During falling steps of a program, a warm aluminium plate, 96 × 55 mm, has to lose heat to the air of a 40 mm fan that blows up at it from 12 mm below. The datum is the centre of the plate's underside, x along its length. A film heater, 72 × 42 × 0.3, is bonded there with its lead patch beyond x = -36, and a 1.5 mm foam pad of equal outline under it must be squeezed to 1 mm to press it flat. M3 × 8 screws go up into the plate at (±24, ±24.3); the air leaves towards both ends in x. The plate reaches 100 °C, added mass slows its heating, and 5,000 are needed a year.

One constant section can carry rails, web and fins, so this is a 6063 extrusion, sawn to 70 mm and drilled.

The heater blocks the middle of the plate, so heat comes down through two rails, 6 mm wide, that bear on the plate at either side. The web between them is 2 mm thick and sits 1.3 mm below the plate: 0.3 for the film and 1 for the squeezed pad. The rails thus set the pressure, not the screws.

Eleven fins, 1.2 mm thick at 4 mm pitch, run along x towards both outlets. They stand 6.7 mm below the web, with gaps 2.8 mm wide that an extrusion die can hold, and give about 103 cm². The total height of 10 mm leaves 2 mm above the fan. The part weighs about 40 g.

A sink as long as the heater, 72 mm, would leave no gap at the lead patch: the sawn end would stand at x = -36, where the patch begins, and the patch hangs 2 mm below the plate, 0.7 mm lower than the top of the web. A film bonded slightly off its place would foul the web and keep the rails from seating, so the length is 70 mm, which leaves 1 mm at each end. The last 1 mm of film at each end is then bonded but not pressed by the pad, so the heater's drawing must keep its heating track out of those two strips.

CAD program (CadQuery, mm):

```python
"""Heat sink. Clamps pad and heater to the plate, and gives the plate's heat to the fan's air."""

import cadquery as cq


def four(x, y, middle=0):
    return [(i * x, middle + j * y) for j in (-1, 1) for i in (-1, 1)]


SCREW_HOLE = 3.4
PLATE_W = 55
HEATER_L = 72
SINK_L = HEATER_L - 2  # 1 shorter at each end, clear of the heater's lead patch
HEATER_T = 0.3
PAD_GAP = 1
SINK_H, SINK_T, SINK_RAIL = 10, 2, 6  # the sink's two rails bear on the plate, beside the heater
FINS, FIN_PITCH, FIN_T = 11, 4, 1.2
SINK_SEAT, SINK_SCREWS = HEATER_T + PAD_GAP + SINK_T, four(24, 24.3)


def sink_section():
    """The extruded profile, hanging from the plate's underside."""
    fins = [((i - (FINS - 1) / 2) * FIN_PITCH, -SINK_H / 2) for i in range(FINS)]
    return (
        cq.Sketch()
        .push([(0, -SINK_SEAT / 2)])
        .rect(PLATE_W, SINK_SEAT)
        .reset()
        .push(fins)
        .rect(FIN_T, SINK_H)
        .reset()
        .push([(0, -(HEATER_T + PAD_GAP) / 2)])
        .rect(PLATE_W - 2 * SINK_RAIL, HEATER_T + PAD_GAP, mode="s")
        .reset()
        .clean()
    )


sink = (
    cq.Workplane("YZ")
    .placeSketch(sink_section())
    .extrude(SINK_L / 2, both=True)
    .copyWorkplane(cq.Workplane("XY"))
    .pushPoints(SINK_SCREWS)
    .hole(SCREW_HOLE)
)

result = sink
```
